Please draw the plate that sits at both ends of each bolt sleeve in a driveshaft flex disc. Under the flange it passes on up to 60 kN of bolt load. At either end it also lands on the rubber below when the shaft floats too far. It must stay on the sleeve in the box and in the car.

Datum: sleeve axis, z = 0 at the sleeve's shoulder. The shoulder is 22 mm across where the clamp load passes, with a 0.2 mm fillet in its corner. The flange face is at z = 2. The seat is knurled, 18.20 to 18.35 mm over its crests, and a 17.95 mm spigot must pass through first.

On the +x side stands a curved rubber wall, 14 mm in radius, centred at x = 2.5 mm. The sleeve moves 1.3 mm toward it under full torque. Keep within 28 mm across y and 16 mm toward -x. Expect road water. Quantity: 360,000 a year.

Shoulder and flange face fix the thickness at 2 mm, so this is a flat blank, stamped from C45. It is hardened because 60 kN passes through a ring only 18.9 to 22 mm across: 100 mm² and 600 MPa. Zinc plating follows, against road water. The steel must first be tempered to 320 to 370 HV: that is ample for the load, while a harder ring, plated and then stretched by the knurl, could crack from hydrogen.

The bore is 18.1 mm, held to 18.02 to 18.15 mm after plating. It slides over the spigot and then grips the knurl by at least 0.05 mm. A 0.4 mm chamfer on the shoulder side leads it on and clears the corner fillet, which runs out to between 18.6 and 18.75 mm: the chamfer opens to 18.82 mm even at the smallest bore. A 0.2 mm chamfer would leave more steel under load, but it opens to only 18.5 mm, so the plate would land on the fillet and not on the shoulder.

The outline is 30 mm long in x and 26 mm wide, with two flats. Its end stops 1.5 mm from the rubber wall, so 1.3 mm of travel still leaves a small gap. The end's 13.8 mm radius nearly matches the wall's, so an overload meets rubber over a broad arc and not on a corner. The other corners are rounded to 8 mm.

The part in CadQuery (millimetres):

```python
"""Washer. Its length lies along y here: turn it 90 degrees about z to point it along the brief's x."""

import cadquery as cq

RIM_D = 34
RIB_W = 3
WASHER_L = 30
WASHER_W = 26
WASHER_T = 2
WASHER_END_R = RIM_D / 2 - RIB_W - 0.2  # nests in the curved rubber wall
WASHER_CORNER_R = 8
WASHER_BORE = 18.1
WASHER_CHAMFER = 0.4  # coined lead-in, toward the shoulder; clears the fillet in its corner

washer = (
    cq.Workplane("XY")
    .slot2D(WASHER_L, 2 * WASHER_END_R, 90)
    .extrude(WASHER_T)
    .intersect(cq.Workplane("XY").box(WASHER_W, 2 * WASHER_L, 4 * WASHER_T))
    .edges("|Z")
    .fillet(WASHER_CORNER_R)
)

washer = washer.cut(
    cq.Workplane("XY").circle(WASHER_BORE / 2).extrude(WASHER_T)
)

washer = (
    washer.faces("<Z")
    .edges(cq.selectors.NearestToPointSelector((0, 0, 0)))
    .chamfer(WASHER_CHAMFER)
)

result = washer
```
